One servo moves both halves of a drone's elevator. This lever takes its pushrod's pull and passes it to a 4 mm carbon torque tube, to which both halves are glued, and to the right half directly.

Origin on the tube's axis: x aft, y along the tube, z up, in mm.

- Pushrod: joined by an M2 screw at x 0, z -16. The rod's line runs 4.5 to one side of the lever's middle plane.
- Right elevator: a glue pocket, open below, reaches from x 0 to 22.2, is 24.4 wide and has its roof at z -0.5.
- Round the tube there is a clear space 7.6 across and 13 wide.

A stalled servo gives 0.4 N m, which is 25 N in the rod. The elevator is soft foam. The lever is threaded onto the tube at assembly. Quantity: 400 a year.

Foot, lever and collar lie in three directions, and 400 a year is few for a mould with a cross bore. I print it in PA12 powder, lying on its side, so the layers run along the arm and round the collar.

The collar is 6.6 mm across, 12 mm wide and bored 4.2 mm for glue. At 0.4 N m its bond sees 400 / (pi x 4 x 12 x 2) = 1.3 MPa, so the far half is driven through the tube and not through foam.

A foot of 19 x 24 mm, 2.2 mm thick, spreads the load in the pocket. A web joins it to the collar.

The arm is 2 mm thick and slants forward from the foot to the screw. Square to the slant it is 7.8 mm wide at its inner corner, at x 3, z -8. There 25 N x 5 mm bends it in its own plane to 6 MPa. The rod's 4.5 mm offset adds 25 x 4.5 = 113 N mm about the vertical. On the slanting arm, 88 N mm of that bends it sideways, to 88 / (7.8 x 2² / 6) = 17 MPa, and 70 N mm twists it with about 8 MPa of shear. With 1 MPa of direct pull the tension comes to about 24 MPa, roughly half of what printed PA12 bears (about 45 MPa). The hole is 2.3 mm for the M2 screw.

CAD program (CadQuery, mm):

```python
"""Elevator horn: a plain horn with a collar that is bonded round the torque tube."""

import cadquery as cq

PLAY = 0.2  # on the diameter of the collar's bore, for glue
CUT_PLAY = 0.3  # on the diameter of the screw's hole
JOINER_D = 4
EYE_D = 6.6
COLLAR_W = 12
ROD_D = 2
ARM = 16
HORN_FOOT = (3, 22, 12, -0.5)
HORN_T = 2


def make_horn():
    """Its foot is wide enough for the foam to bear a stalled servo."""
    x0, x1, half, z = HORN_FOOT
    eye = cq.Workplane("XZ").center(0, -ARM)
    foot = cq.Workplane("XY").box(x1 - x0, 2 * half, 2.2, centered=(False, True, False))
    return (
        cq.Workplane("XZ")
        .polyline([(x0, z), (x0, -8), (-2.4, 2.5 - ARM), (2.7, -ARM - 2.2), (x1, z - 2.2), (x1, z)])
        .close()
        .extrude(HORN_T / 2, both=True)
        .union(eye.circle(3.6).extrude(HORN_T / 2, both=True))
        .cut(eye.circle((ROD_D + CUT_PLAY) / 2).extrude(HORN_T, both=True))
        .union(foot.translate((x0, 0, z - 2.2)))
    )


collar = (
    cq.Workplane("XZ")
    .circle(EYE_D / 2)
    .extrude(COLLAR_W / 2, both=True)
    .union(
        cq.Workplane("XZ")
        .polyline([(0, 0), (0, -EYE_D / 2), (EYE_D, HORN_FOOT[3] - 2.2), (EYE_D, HORN_FOOT[3])])
        .close()
        .extrude(COLLAR_W / 2, both=True)
    )
    .cut(cq.Workplane("XZ").circle((JOINER_D + PLAY) / 2).extrude(COLLAR_W, both=True))
)

result = make_horn().union(collar)
```
